- Round wall of a robot's tool head, between a base below and the tool flange above. It carries a push button and a socket.
- Datum: the base's seat, 79 mm across with the light ring round it. A 63.98 mm pilot stands up 3.5 mm from it.
- The tool flange has the same pilot, reaching down 6 mm, and a 2 mm rim.
- Eight M2.5 × 35 screws on a 71 mm circle, 18° either side of 0°, 90°, 180° and 270°, run from the flange's rim into the base and need at least 5 mm there.
- Both neighbours carry a 3 mm dowel at 60° that must fix the angle: one upright on a 68 mm circle, one lying and standing 2.5 mm out of the flange's pilot.
- Button and socket: M12 × 1, 14 mm collars, at 270° and 90°.
- 30 N m peak; splashes.
- 2,000 a year.

Height is the first choice, because every millimetre lengthens the wrist's lever. Two pilots of 3.5 and 6 mm and a 12 mm thread between them, with a little clearance, need 26 mm. The M2.5 × 35 screws then reach 7 mm into the base.

The body is turned from 6061-T6 tube, 79 mm outside and 64 mm inside. This 7.5 mm wall has room for the 2.9 mm screw holes, with at least 2 mm of metal on either side. It also gives the M12 threads 6 mm of length. Each has a flat 15 mm across, cut to 38 mm from the axis, so the collars seal on a plane and not on a curve.

One keyway, 3.01 mm wide, is broached through the full height at 60°. Both dowels enter it, so base and flange are lined up by the same two walls, and no error between two separate holes can creep in.

The part in build123d (millimetres):

```python
"""Tool head body. It stands on the base's seat at z = 13, with the tool flange above."""

import math
from build123d import *

MATCH = 0.01
LEAD_IN, EDGE = 0.5, 0.3
CLEARANCE = {2: 2.4, 2.5: 2.9, 3: 3.4, 4: 4.5, 8: 9}
SCREW_HEAD = {2: (3.8, 1.5), 2.5: (4.5, 2), 3: (5.5, 2.5), 4: (7, 3), 8: (13, 6)}  # ISO 4762: head, key
SUNK_HEAD = {2.5: (5.6, 1.5), 3: (6.72, 2)}  # ISO 10642: head, key
DOWEL = 3
PILOT_HEIGHT = 2
SEAM_SEAL = 2
WINDOW_SHIFT = 0.1
SPOT_DEPTH = 1
FLANGE_SCREW_SUNK = 0.2
RETAINER = 2
WAVE_SPRING, BEARING_LIP = 1.4, 1.1
BRAKE_FLANGE = 1.5
ENCODER_ROOM = 5
ENCODER_FACE = 3.6
READER_THICK = 1
SHIM = 1
TUBE_BEARING_WIDTH = 4
SHEET = 2
SPACER = 3


class Joint:
    """A joint unit's levels, from its coupling face (z = 0) toward its cap. The branch points along +x."""

    def __init__(s):
        s.branch_d = s.d - 1
        s.skirt = s.bore + 1
        s.flange_d, s.seal_seat = s.skirt - SEAM_SEAL, s.skirt + SEAM_SEAL
        s.flange_circle, s.flange_screws = (s.pilot + s.flange_d) / 2 - LEAD_IN, [a + 360 / s.count for a in (0, 180)]
        s.flange_countersink = SUNK_HEAD[s.keeper][0] + 2 * FLANGE_SCREW_SUNK
        s.holes = [(k + 0.5) * 360 / s.count for k in range(s.count)]
        s.spline_holes = [(k + 0.5) * 360 / s.spline_count for k in range(s.spline_count)]
        s.windows = [s.first_window + k * 360 / s.count for k in range(s.count)]
        s.pillars = [s.first_pillar + 120 * k for k in range(3)]
        s.z_roller = s.flange + s.brim
        s.z_heads = s.z_roller + s.roller_width
        s.z_keeper = s.flange + s.keeper_length + 0.5
        s.z_spline = s.z_heads + 1
        s.z_plate = s.z_spline + s.spline_width
        s.z_web = s.z_plate + s.plate
        s.z_spline_screw = s.z_web + PILOT_HEIGHT - s.screw - 0.3
        s.z_plate_screw = s.z_web + s.web - SPOT_DEPTH
        s.z_pocket = s.z_web + s.window_floor
        s.z_front_bearing = s.z_plate + s.bearing_setback
        s.z_retainer = s.z_front_bearing - RETAINER
        s.retainer_circle = s.bearing_d + 6.4
        s.z_stack = s.z_web + PILOT_HEIGHT + 1 + s.winding
        s.z_stack_end = s.z_stack + s.stack
        s.z_rotor, s.z_rotor_end = s.z_stack - 2, s.z_stack_end + 2
        s.z_bulkhead = s.z_stack_end + s.winding + 1.5
        s.z_rear_bearing = s.z_rotor_end + 1.5
        s.z_brake = s.z_rear_bearing + s.bearing_width + WAVE_SPRING + BEARING_LIP
        s.z_reader = s.z_brake + BRAKE_FLANGE + s.pillar
        s.z_encoder = s.z_reader - ENCODER_ROOM
        s.z_shaft_end = s.z_encoder - 2.8 - SHIM
        s.z_tube_step = s.z_encoder + 0.5 - SHIM
        s.z_rings = s.z_encoder + ENCODER_FACE
        s.z_tube_bearing = s.z_rings + 0.6
        s.z_tube_end = s.z_tube_bearing + TUBE_BEARING_WIDTH
        s.z_wire_plate = s.z_reader + READER_THICK
        s.z_board = s.z_wire_plate + SHEET + SPACER
        s.seat = s.journal - 0.5
        s.lead_radius = (s.stator + s.air_gap_d) / 4 - 0.3
        s.reader_d = s.pillar_circle + 8
        s.roller_d = s.brim_d + 2
        s.cable_way, s.tube_outside = s.tube_bore + 1, s.tube + s.tube_oversize
        s.window, s.window_circle = SCREW_HEAD[s.screw][0] + 1, s.circle - 2 * WINDOW_SHIFT


class Small(Joint):
    name = "Small"
    d, length, z_branch, branch = 79, 98, 53, 49
    cap_circle, cap_flat, cap_centre = 71.6, 68, 64
    seam_mark, branch_marks = 180, (0, 270)
    bore, web, sleeve, cap_boss = 72, 6, 56, 5.2
    circle, count, screw, screw_length, pilot, branch_flange = 64, 8, 3, 25, 54, 8  # coupling
    first_window, window_floor, rib, notch, motor_lead = 22.5, 4, 12, 13, 135
    plate_screw, plate_screw_length, plate_circle, plate_screws = 3, 12, 64, [a + b for a in (0, 90, 180, 270) for b in (-6, 6)]
    flange, tube, tube_oversize, tube_bore, keeper, keeper_length, flange_screw_length = 3, 11, 0.035, 8, 2.5, 16, 8
    tube_bearing, tube_journal, tube_bearing_d, tube_shim = "6700", 10, 15, 16
    v_ring, v_section, v_body, v_width = "VA-10", 3, 3.4, 4.5
    gear_size, teeth_d, brim, spline_d, spline_width, spline_circle, spline_count, spline_screw_length = 14, 35.6, 2.5, 50, 6, 44, 8, 16
    roller_bore, roller_circle, roller_width, roller, brim_d = 38, 52, 14, 2.6, 69
    plate, plate_d, register, bearing_setback = 4.5, 71.5, 53, 2
    stator, stack, winding, air_gap_d, rotor_bore, stator_rim, lead_hole = 50, 14, 4, 35, 26, 1.6, 6
    bearing, journal, bearing_d, bearing_width, inner_ring_d = "6803", 17, 26, 5, 19.9
    wave_strip, wave_free, wave_force = 0.35, 2.1, 40
    shaft_bore, flats, shoulder, rotor_seat, hub_collar = 12, 15, 19.5, 26, 0
    brake_d, brake_torque, pillar, pillar_circle, first_pillar, encoder_d = 34, 0.3, 16, 41, 90, 32
    board_d, board_notch, riser, bundle = 65, 27.5, 32, 3.7
    motor_torque, gear_torques, rated, peak = 0.42, (10, 14, 36), 14, 30


S = Small()
RING_END = 13
HEAD_END = 39
HEAD_CIRCLE = 71
HEAD_ANGLES = [a + b for a in (0, 90, 180, 270) for b in (-18, 18)]
BUTTON_ANGLE, BUTTON_HEIGHT, BUTTON_THREAD, BUTTON_SPOT, BUTTON_FACE = 270, 25.5, 12, 15, 38
HEAD_BORE = 64
KEY_ANGLE = 60
KEYWAY_END = 36
UP = (Align.CENTER, Align.CENTER, Align.MIN)
DOWN = (Align.CENTER, Align.CENTER, Align.MAX)


def on_circle(radius, angle, z=0):
    return (radius * math.cos(math.radians(angle)), radius * math.sin(math.radians(angle)), z)


def section(*corners):
    """Half section of a round piece, from corners (diameter, z). A third figure chamfers the corner or, if negative, rounds it."""
    with BuildSketch(Plane.XZ) as sketch:
        with BuildLine():
            Polyline([(c[0] / 2, c[1]) for c in corners], close=True)
        make_face()
        for d, z, size in (c for c in corners if len(c) == 3):
            corner = sketch.vertices().sort_by_distance((d / 2, z, 0))[0]
            chamfer(corner, size) if size > 0 else fillet(corner, -size)
    return sketch.sketch


def ring_section(bore, outside, z0, z1, edge=0):
    return section(*[c + ((edge,) if edge and c[0] else ()) for c in ((bore, z0), (outside, z0), (outside, z1), (bore, z1))])


def above(z):
    return Plane.XY.offset(z)


def beside(radius, angle, z):
    return Plane(on_circle(radius, angle, z), x_dir=on_circle(1, angle + 90), z_dir=on_circle(1, angle))


def holes(face, d, depth, circle=0, angles=(0,)):
    """Holes from a face into the piece that is being built."""
    with Locations(*[face.location * Pos(on_circle(circle / 2, a)) for a in angles]):
        Cylinder(d / 2, depth, align=DOWN, mode=Mode.SUBTRACT)


with BuildPart() as part:
    revolve(ring_section(HEAD_BORE, S.d, RING_END, HEAD_END, EDGE), Axis.Z)
    holes(above(HEAD_END), CLEARANCE[2.5], HEAD_END - RING_END, HEAD_CIRCLE, HEAD_ANGLES)
    with Locations(Rot(0, 0, KEY_ANGLE) * Pos(KEYWAY_END / 2, 0, RING_END)):
        Box(KEYWAY_END, DOWEL + MATCH, HEAD_END - RING_END, align=UP, mode=Mode.SUBTRACT)
    for angle in (BUTTON_ANGLE, BUTTON_ANGLE - 180):  # the second takes the tool socket
        holes(beside(S.d / 2, angle, BUTTON_HEIGHT), BUTTON_SPOT, S.d / 2 - BUTTON_FACE)
        holes(beside(S.d / 2, angle, BUTTON_HEIGHT), BUTTON_THREAD, S.d / 4)

result = part.part
```
